This cup holds 15 g of oily liquid foundation in a 48 x 12 mm sponge and is clicked into a compact by hand. From the case's foot, the sponge starts at z 3.1; the cup stands on a floor at z 2 with a 46 mm push-out hole, in a seat 58.3 mm across at its narrowest, under ribs at z 10.8 that reach in to radius 28.75 and 28.65, with a pocket at +y 15 mm wide, out to y 33.3 and down to z 9.6. A ring with a 49.06 mm skirt, 3.4 mm deep and with a 0.25 mm bead, keeps the sponge in from z 14.6.

Its lid turns on a 1.5 x 14 mm pin at y 31, z 19.6, with an 8.7 mm wide knuckle; a 1.62 mm knurl on the pin's last 2.5 mm, at -x, grips the cup. The lid's sealing groove has flanks of 6 degrees at radius 25.05 (z 18.5) and 27.4 (z 19.8), and its 16 degree wide tongue at -y, radius 27.8, has a 4.4 x 2 mm eye from z 11.4. Quantity: 300,000 a year.

Foundation oils can crack ABS, so the cup is moulded in PP with a slip agent. It has two walls: an inner well round the sponge and an outer skirt with the snap bead. The seat's ribs then press on the skirt and not on the well.

The bead is 58.1 mm across, 0.3 to 0.4 mm under the ribs, and ramped both ways so a thumb can push the cup out.

The seal needs no gasket. Two thin ribs, 0.65 mm at the tip, stand on the rim with their sealing edges at radius 24.9 and 27.55. The lid's groove is narrower, so it bends each by 0.15 mm and makes two barriers. The gate is in the middle of the floor, so the ribs shrink round; their diameters are held to ±0.13 mm.

A gap in the skirt lets the lid's tongue in, and a nib there catches its eye. Two lugs at +y carry the pin and stop the cup turning. A ramped groove in the mouth takes the ring's bead.

CAD program (CadQuery, mm):

```python
"""Refill cup."""

from math import radians, tan
import cadquery as cq

DRAFT = 1
SLOPE = tan(radians(DRAFT))
BASE_WALL = 2
SEAT_OUT_R = 30.5
PP_WALL = 1.1
CUP_R, CUP_TOP, CUP_SKIRT_Z = 28.6, 14.5, 8.5
CUP_BEAD_R, SNAP_Z = 29.05, 9.8
SPONGE_D, SPONGE_T, SPONGE_PINCH = 48, 12, 0.5  # the ring pinches the sponge's edge
SPONGE_Z = BASE_WALL + PP_WALL
RING_R = 24.55
RING_SKIRT = 3.4
RING_SNAP, RING_BEAD_Z = 0.25, 0.9  # a bead all round the ring's skirt snaps into a groove of the cup
RING_Z = SPONGE_Z + SPONGE_T - SPONGE_PINCH
SEAL_IN_R, SEAL_IN_Z, SEAL_OUT_R, SEAL_OUT_Z = 24.9, 18.5, 27.55, 19.8
SEAL_T = 0.65
TONGUE_ARC = 16
NIB_R = 28.15
NIB_Z = 11.8
NIB_ARC = 8
FLAP_Y = 31
FLAP_Z = 19.6
FLAP_W = 14
LUG_R = 1.8
LUG_T = 2.5
FLAP_PIN_D = 1.5


def corners(*points):
    """The corners of a sketch that lie nearest to the points."""
    first, *rest = [cq.selectors.NearestToPointSelector((x, y, 0)) for x, y in points]
    return sum(rest, first)


def seal_rib(r, top):
    """The corners of a sealing rib, from its outer root; r is the outside of its tip."""
    draft = (top - CUP_TOP) * SLOPE * 0.9
    return (r + draft, CUP_TOP), (r, top), (r - SEAL_T, top), (r - SEAL_T - draft, CUP_TOP)


def ring_bead(r, foot):
    """The corners of the retaining ring's bead and of its groove, from the top down; ramped, so that the groove strips off its core."""
    crest = foot + RING_BEAD_Z
    return (r, crest + 0.55), (r + RING_SNAP, crest + 0.15), (r + RING_SNAP, crest - 0.05), (r - 0.02, crest - 0.65)


def revolved(points, arc):
    """A profile revolved about Z through an arc that is centred on -Y."""
    return (
        cq.Workplane("XZ")
        .polyline(points)
        .close()
        .revolve(arc, (0, 0, 0), (0, 1, 0))
        .rotate((0, 0, 0), (0, 0, 1), -90 - arc / 2)
    )


well, under, skirt = SPONGE_D / 2 + 0.05, CUP_TOP - PP_WALL, CUP_R - PP_WALL
ledge = RING_Z - RING_SKIRT
outer_rib, inner_rib = seal_rib(SEAL_OUT_R, SEAL_OUT_Z), seal_rib(SEAL_IN_R + SEAL_T, SEAL_IN_Z)
edge = outer_rib[0][0] + 0.05

section = (
    cq.Sketch()
    .polygon([
        (0, BASE_WALL), (well + PP_WALL, BASE_WALL), (well + PP_WALL + 0.15, ledge - 2), (RING_R + 1.25, ledge - 1), (RING_R + 1.3, under),
        (skirt, under), (skirt + 0.1, CUP_SKIRT_Z), (CUP_R - 0.1, CUP_SKIRT_Z), (CUP_BEAD_R, SNAP_Z - 0.1), (CUP_BEAD_R, SNAP_Z + 0.1),
        (CUP_R + 0.05, SNAP_Z + 0.9), (CUP_R - 0.05, CUP_TOP), *outer_rib, *inner_rib,
        (RING_R + 0.02, under), *ring_bead(RING_R, ledge), (RING_R - 0.03, ledge), (well + 0.15, ledge), (well, SPONGE_Z), (0, SPONGE_Z),
        (0, BASE_WALL),
    ])
    .vertices(corners((well + PP_WALL, BASE_WALL)))
    .fillet(1.2)
    .reset()
    .vertices(corners((well, SPONGE_Z), (RING_R + 1.3, under), (skirt, under), outer_rib[3], inner_rib[0]))
    .fillet(0.4)
    .reset()
)
cup = cq.Workplane("XZ").placeSketch(section).revolve(360, (0, 0, 0), (0, 1, 0))

# a gap in the outer wall for the inner lid's tongue
cup = cup.cut(revolved(
    [(skirt - 0.5, CUP_SKIRT_Z), (SEAT_OUT_R, CUP_SKIRT_Z), (SEAT_OUT_R, CUP_TOP), outer_rib[0], (edge, under), (skirt - 0.5, under)],
    TONGUE_ARC + 2,
))

# the nib that it catches under
cup = cup.union(revolved(
    [(well + 1, NIB_Z - 0.5), (NIB_R - 0.5, NIB_Z - 0.5), (NIB_R, NIB_Z), (NIB_R, NIB_Z + 0.2), (edge, under), (well + 1, under)],
    NIB_ARC,
))

# hinge lugs
lug_blanks = (
    cq.Workplane("XY", origin=(0, FLAP_Y, SNAP_Z))
    .rarray(FLAP_W - LUG_T, 1, 2, 1)
    .rect(LUG_T + 0.2, 14)
    .extrude(FLAP_Z, taper=0.6)
)
lugs = (
    cq.Workplane("YZ")
    .moveTo(skirt - 1, SNAP_Z)
    .lineTo(FLAP_Y + LUG_R + 0.1, SNAP_Z)
    .lineTo(FLAP_Y + LUG_R, FLAP_Z)
    .threePointArc((FLAP_Y, FLAP_Z + LUG_R), (FLAP_Y - LUG_R, FLAP_Z))
    .lineTo(FLAP_Y - LUG_R - 0.1, CUP_TOP)
    .lineTo(skirt - 1, CUP_TOP)
    .close()
    .moveTo(FLAP_Y, FLAP_Z)
    .circle(FLAP_PIN_D / 2)
    .extrude(FLAP_W, both=True)
    .intersect(lug_blanks)
    .cut(cq.Workplane("XY").cylinder(2 * CUP_TOP + 2, CUP_R - 0.5))
)

result = cup.union(lugs)
```
